- Two of these blades, set opposite each other on one hub, lift coolant to a pump's lowest impeller, which can't prime itself.
- Datum: the hub's lower end. Heights are upward.
- Hub: stainless 316, 14 mm outside, 31.1 mm long.
- Round the blades: a fixed tube of 31 mm bore, up to 20.1 mm. The impeller's eye starts at 20.5 mm.
- Liquid level: at least 15 mm when the pump starts. It may then fall to 5 mm, and the pump must keep drawing.
- Flow: the duty needs 0.58 L/s.
- Rotation: 3,420 rpm, clockwise seen from above.
- Load: at most 16 mm of liquid, 0.16 kPa. Emulsion at 5 to 60 °C.
- 16,000 blades a year.

Liquid must climb up to 16 mm into the eye, faster than the pump takes it away. Each blade is a ring sector, blanked from 1 mm 316 sheet and pressed between helical faces. The model has that 1 mm along the shaft, so square to its faces it is only 0.83 mm thick at the bore and 0.95 mm at the rim; the real blade keeps the sheet's 1 mm. The material matches the hub, to which it is welded.

- **Diameters:** 30 mm outside runs 0.5 mm clear of the tube. The 14.1 mm bore slips over the hub for welding.
- **Lead:** 30 mm a turn sweeps π/4 × (30² − 14²) × 30 × 57 = 0.945 L/s. The two blades' thickness takes 2/30 of that, which leaves 0.88 L/s against the 0.58 needed.
- **Length:** each blade turns through 200 degrees. Two of them overlap by 20 degrees at each change, so there is no straight way back down between them.
- **Height:** a blade is 17.7 mm high. Set 1 mm above the hub's end, it still dips 4 mm into the lowest liquid and ends below the eye.
- **Hand:** right-handed, which lifts when the shaft turns clockwise from above.

The model, in CadQuery:

```python
"""Screw blade. z = 0 is its lower end, 1 mm above the hub's lower end."""

import cadquery as cq

BLADE_BORE = 14.1
BLADE_D = 30
BLADE_T = 1
BLADE_LEAD = 30
BLADE_TURN = 200
r0 = BLADE_BORE / 2
r1 = BLADE_D / 2
z0 = 0
z1 = BLADE_T
turn = BLADE_TURN

helix = cq.Wire.makeHelix(BLADE_LEAD, BLADE_LEAD * turn / 360, r0)

ramp = (
    cq.Workplane("XZ")
    .polyline([(r0, z0), (r1, z0), (r1, z1), (r0, z1)])
    .close()
    .sweep(cq.Workplane(obj=helix), isFrenet=True)
)

result = ramp
```
